Design the left rail of a folding lid on a small quadcopter. It links the hood's hinge to the tail hinge and carries one side of a thin deck plate. Datum: the hood hinge axis, X toward the tail hinge.

- Both hinges are M3 screws, 32 mm apart. The neighbours leave 2.7 mm of radius round each axis.
- At the hood hinge the rail fills a gap of 5.15 mm between hood and side plate.
- At the tail a post takes the inner half of that width, and the rail is lowered over it.
- The deck plate lies 2.5 mm above the line of the hinges. M2.5 screws come through it at X 12.5 and 26.5 and reach 3.5 mm below its underside.
- Opened flat, the deck plate's rear edge stops on the post, and the lid takes 50 N at the hood hinge, shared by two rails.
- Shut, a 100 N push on the hood passes through the rails.
- 1,000 a year.

With the lid open, the deck plate takes the stop, so the rail bends most at the rear deck screw. Beside its hole, 25 N x 26.5 mm over 2.6 x 3.6²/6 gives about 118 MPa. Shut, the weak place is the lap at the tail, with 2.5 mm of width left; I estimate 195 MPa there, still to be tested. I allow 300 in 7075, so the rail is milled from that and anodised.

It is 5.1 mm wide, with round eyes of 2.5 mm radius that turn freely in the room given. Between them the bar is 3.6 mm high and flush with the tops of the eyes, so the deck plate lies flat along it. That height also holds the 3.5 mm of deck screw in tapped through holes. Radii of 2.5 mm lead from the bar's underside into the eyes.

The lap is cut 2.575 mm deep from the inner face, for 0.05 mm of play to the post. A small lead-in helps it over.

CAD program (CadQuery, mm):

```python
"""Left rail."""

import math
import cadquery as cq

M3_CLEAR = 3.2
M25 = 2.5
LEAD_IN = 0.3
EDGE_BREAK = 0.2
LINK_W = 5.1
SIDE_PLAY = 0.05  # between the lap and the post
LEAD_SWEEP = 130  # the lap has a lead-in over the arc that goes in first
EYE_R, EYE_GAP = 2.5, 0.2
RAIL_L = 32
RAIL_H = 3.6
RAIL_BLEND_R = 2.5
LAP_D = (LINK_W + SIDE_PLAY) / 2  # each rail laps the outer side of its post
RAIL_LEAD = -30
DECK_SCREWS = (12.5, 26.5)

SHOULDER = EYE_R + EYE_GAP


def eye_lead_in(pivot, z, side, angle):
    """What a lead-in takes off an eye's face at z, which looks to that side, over an arc about that direction."""
    return (
        cq.Workplane("XZ")
        .polyline([
            (EYE_R - 2 * LEAD_IN, side * LEAD_IN),
            (EYE_R + LEAD_IN, -side * 2 * LEAD_IN),
            (EYE_R + LEAD_IN, side * LEAD_IN),
        ])
        .close()
        .revolve(LEAD_SWEEP, (0, 0), (0, 1))
        .rotate((0, 0, 0), (0, 0, 1), angle - LEAD_SWEEP / 2)
        .translate((*pivot, z))
    )


def link_blank(profile):
    """The rail as its outline leaves it, with its edges broken."""
    return profile.extrude(LINK_W / 2, both=True).faces("|Z").edges().chamfer(EDGE_BREAK)


def rail_profile():
    bottom = EYE_R - RAIL_H
    # each blend touches the underside at blend_x and the eye at (eye_x, eye_y)
    blend_y = bottom - RAIL_BLEND_R
    blend_x = math.sqrt((EYE_R + RAIL_BLEND_R) ** 2 - blend_y**2)
    eye_x = blend_x * EYE_R / (EYE_R + RAIL_BLEND_R)
    eye_y = blend_y * EYE_R / (EYE_R + RAIL_BLEND_R)
    return (
        cq.Workplane("XY")
        .moveTo(0, EYE_R)
        .lineTo(RAIL_L, EYE_R)
        .threePointArc((RAIL_L + EYE_R, 0), (RAIL_L - eye_x, eye_y))
        .tangentArcPoint((RAIL_L - blend_x, bottom), relative=False)
        .lineTo(blend_x, bottom)
        .tangentArcPoint((eye_x, eye_y), relative=False)
        .threePointArc((-EYE_R, 0), (0, EYE_R))
        .close()
    )


blank = link_blank(rail_profile())
lead_in = eye_lead_in((RAIL_L, 0), LAP_D - LINK_W / 2, -1, RAIL_LEAD)
lap = (
    cq.Workplane("XY", origin=(RAIL_L, 0, -LINK_W / 2))
    .rect(2 * SHOULDER, 4 * SHOULDER)
    .extrude(LAP_D)
)
rail = (
    blank.cut(lap)
    .cut(lead_in)
    .copyWorkplane(cq.Workplane("XY", origin=(0, 0, LINK_W / 2)))
    .pushPoints([(0, 0), (RAIL_L, 0)])
    .hole(M3_CLEAR)
    .copyWorkplane(cq.Workplane("ZX", origin=(0, EYE_R, 0)))
    .pushPoints([(0, x) for x in DECK_SCREWS])
    .cskHole(M25, M25 + 2 * LEAD_IN, 90)
)

result = rail
```
